- Closes the bottom of a wet-process cabinet and carries its mains box; 60 a year.
- Positions: x from the cabinet's middle, to the right seen from the front; y rearward from its front face.
- Support: three 25 mm wide cross rails with level tops, centred at y 37.5, 385 and 733.5. Each takes M6 screws at x ±110.
- Limits: corner posts 406 apart, the front panel's back at y 25, the frame's rear at y 746.
- Mains box: about 3 kg, on four spacers with M4 studs 6 mm long, at x -170 and 50, y 255 and 445.
- The coiled mains cord also lies here, so nothing sharp may stand up.
- A leaking drain joint may drip deionized water on it. The panel mustn't rust or conduct.

A light box, a coil of cord and perhaps some water rest on this panel. Polypropylene sheet insulates and doesn't corrode, and 6 mm is enough over the three rails. The box straddles the middle rail, so each 348 mm span gets about 15 N. Even at mid-span that bends a simply supported strip 400 mm wide by only 1.4 mm.

The sheet is routed to 400 x 720 mm. This leaves 3 mm beside each post and 1 mm behind the front panel, which takes up the welded frame's errors.

Six countersunk holes hold it to the rails. The heads lie flush, so the cord can't chafe on them, and 2.6 mm of sheet stay under each cone.

The box's studs need metal threads, because M4 in soft polypropylene strips easily. Four 5 mm holes go right through for threaded inserts 6 mm long, as long as the sheet is thick.

The model, in CadQuery:

```python
"""Floor panel."""

import cadquery as cq

SIDES = (-1, 1)
CLEAR = {3: 3.4, 4: 4.5, 5: 5.5, 6: 6.6, 8: 9}
SINK_RATIO = 2.24
INSERT = (5, 4, 6)
WIDTH = 480
FRONT_T = 25
SIDE_T = 12
COVER_T = 6
INNER_X = WIDTH / 2 - SIDE_T
TUBE = 25
CROSS_LENGTH = 2 * (INNER_X - TUBE)
FRAME_BACK = 746
FRONT_POST_Y, REAR_POST_Y = FRONT_T + TUBE / 2, FRAME_BACK - TUBE / 2
FLOOR_RAIL_Y, FLOOR_SCREW_X = (FRONT_POST_Y, 385, REAR_POST_Y), 110
POWER_AT = (-60, 215)
POWER_FEET = [(s * 110, y) for s in SIDES for y in (40, 230)]

result = (
    cq.Workplane("XY", origin=(0, FRONT_T + 1, -COVER_T))
    .box(CROSS_LENGTH - 6, FRAME_BACK - FRONT_T - 1, COVER_T, centered=(True, False, False))
    # For ISO 10642 heads.
    .faces(">Z")
    .workplane(origin=(0, 0, 0))
    .pushPoints([(s * FLOOR_SCREW_X, y) for s in SIDES for y in FLOOR_RAIL_Y])
    .cskHole(CLEAR[6], SINK_RATIO * 6, 90)
    .faces(">Z")
    .workplane(origin=(*POWER_AT, 0))
    .pushPoints(POWER_FEET)
    .hole(INSERT[0])
)
```
